Cross beam's face plate in a router gantry; 20 a year. Datum: cross screw's axis at mid-span, mm.
- Uprights: inner faces at ±375, tops at 117, with slots 30.2 high and 6.2 wide at heights ±60.
- Two rails on the front at heights ±60: feet 45 wide, M5 screws 15 above and below each rail's line, in columns at 0, ±150, ±300 and 30 to the right of each.
- Stiffening ribs weld on behind at ±60.
- A 20 diameter stop bush on the carriage runs along the axis, in this plate's plane. It must travel 580 and be stopped at both ends.
- The tool slide's screws are driven from behind: heads of 9.5 at heights ±28, of 10.5 at ±17.5 and at -93.5.
- Motor nuts, 11.8 across, sit on the right upright at heights ±34.8, in the plate's plane, and need 13 to come off.
- 50 N at the cutter, 347 below the axis.

The plate holds two rails, and everything between them must be open. I cut one window, 600 x 66 mm. Its length is the 580 mm travel plus the bush, so its ends are the stops. Its height lets the 9.5 mm heads at ±28 mm pass, which need 65.5 mm. The lower edge is at -87 mm, just above the heads of the next row.

That leaves a 54 mm strip behind each 45 mm rail foot. The ribs give the strips their stiffness, so 6 mm S235 is enough. It also takes the M5 threads, forty in all, drilled in a jig after laser cutting.

The cutter's pull twists the beam, so the ends grow into corner gussets. There the plate is 273 mm high instead of 174 mm and has that much more weld to each upright. Two 30 mm tabs an end locate it. Two notches, 14 mm deep and 14 mm high, at the right end clear the motor nuts.

The model, in OpenSCAD:

```openscad
// Beam plate. x runs from mid-span, y is the height above the bench, with the cross screw's axis at y = 617; the rails' face is at z = 6.

$fn = 96;

PLATE = 6;
TAB = 30;

RAIL_HOLES_APART = 30;
RAIL_PITCH = 150;
MOTOR_HOLES = 69.6;
SPAN = 750;
UPRIGHT_TOP = 734;
Y_AXIS_Z = 617;
Y_RAILS_APART = 120;
Y_RAIL_ZS = pair(Y_AXIS_Z, Y_RAILS_APART);
BEAM_H = 174;
BEAM_WINDOW = [600, 66];
BEAM_LOW = Y_AXIS_Z - BEAM_H / 2;
BEAM_HIGH = Y_AXIS_Z + BEAM_H / 2;
HORN_W = 52;
LOW_HORN = [17, 461];
HIGH_HORN = 24;
NUT_NOTCH = 14;
Y_RAIL_ROWS = [for (k = [-2:2], shift = [0, 30]) RAIL_PITCH * k + shift];
BEAM_TAP = 5;

function pair(middle, apart) = [middle - apart / 2, middle + apart / 2];

// A whole outline from its right half.
function mirrored(half) = concat(
    half,
    [for (i = [len(half) - 1:-1:0]) [-half[i].x, half[i].y]]
);

end = SPAN / 2;
half = [
    [end - HORN_W, BEAM_LOW],
    [end - LOW_HORN[0], LOW_HORN[1]],
    [end, LOW_HORN[1]],
    [end, UPRIGHT_TOP],
    [end - HIGH_HORN, UPRIGHT_TOP],
    [end - HORN_W, BEAM_HIGH]
];

module outline() {
    polygon(mirrored(half));
    // each bar's ends stand out as a pair of tabs
    for (z = Y_RAIL_ZS)
        translate([0, z])
            square([SPAN + 2 * PLATE, TAB], center = true);
}

module windows() {
    translate([0, Y_AXIS_Z])
        square(BEAM_WINDOW, center = true);
    // room for the motor's nuts
    for (x = [-end, end], z = pair(Y_AXIS_Z, MOTOR_HOLES))
        translate([x, z])
            square([2 * NUT_NOTCH, NUT_NOTCH], center = true);
}

module beam_taps() {
    for (x = Y_RAIL_ROWS, rail = Y_RAIL_ZS, z = pair(rail, RAIL_HOLES_APART))
        translate([x, z])
            circle(d = BEAM_TAP);
}

linear_extrude(height = PLATE)
    difference() {
        outline();
        // the nut notches open only the right-hand end
        intersection() {
            windows();
            translate([-end + NUT_NOTCH + 1, LOW_HORN[1]])
                square([SPAN + NUT_NOTCH, UPRIGHT_TOP - LOW_HORN[1]]);
        }
        beam_taps();
    }
```
